We need a carrier for the data logger's socket under an outdoor inverter. It closes an aperture in the case's floor, and the logger hangs from it and plugs in from below.

Places are from the aperture's middle, x across and y along, in mm.

- Floor aperture: 16 × 72. M3 threads in the floor at (±15, ±35).
- A foam seal, held at 2 mm by spacers, lies between this part and the floor; the joint must reach IP65.
- Socket: D-sub 9 at the middle, long side along y. Its flange, 14 × 34, seals on the upper face, with M3 inserts at (0, ±12.5). The logger's plug has to pass from below.
- The logger hooks onto two M4 shoulder screws at (0, ±30). Each has a sealing washer and a nut above.
- The nearest cable gland stands 23 from the long centreline.
- Quantity: 50,000 a year, one per inverter.

The plate must hold a socket and a hanging logger, and press a foam seal flat. It is blanked and pierced in one stroke from 3 mm 5052 aluminium, all but the socket's two screw holes. These leave only 12.5 − 1.7 − 9.5 = 1.3 mm to the middle opening, and the die's wall there should be at least as thick as the sheet. So they are drilled afterwards, and the plate is then tapped, deburred and powder coated.

At 40 × 80 mm it overlaps the aperture by 12 mm along the sides and 4 mm at the ends. That makes room for the four 3.4 mm screw holes beside the aperture and stays clear of the gland, which is 23 mm from the centreline.

The middle opening is 10 × 19 mm, so the plug's shell passes. The socket's flange still covers its edge by 2 mm at the sides and 7.5 mm at the ends, and seals there.

The two holes for the logger's screws are tapped M4. In 3 mm they have 3/0.7 = 4.3 threads, against 2.9 in 2 mm sheet. So the shoulder screws stand firmly by themselves while the washers and nuts go on.

The model, in build123d:

```python
"""Logger plate."""

from build123d import *

CLEAR = {3: 3.4, 4: 4.5, 5: 5.5, 8: 9}  # clearance holes by thread
LOGGER_W = 40
LOGGER_L = 80
LOGGER_T = 3
LOGGER_SCREWS = [(x, y) for x in (-15, 15) for y in (-35, 35)]
LOGGER_PEGS, SOCKET_SCREWS = [(0, -30), (0, 30)], [(0, -12.5), (0, 12.5)]
SOCKET_HOLE = (10, 19, 2)
CUT = Mode.SUBTRACT

with BuildPart() as plate:
    with BuildSketch():
        RectangleRounded(LOGGER_W, LOGGER_L, 4)
        RectangleRounded(*SOCKET_HOLE, mode=CUT)
        for places, d in ((LOGGER_SCREWS + SOCKET_SCREWS, CLEAR[3]), (LOGGER_PEGS, 4)):
            with Locations(places):
                Circle(d / 2, mode=CUT)
    extrude(amount=LOGGER_T)

result = plate.part
```
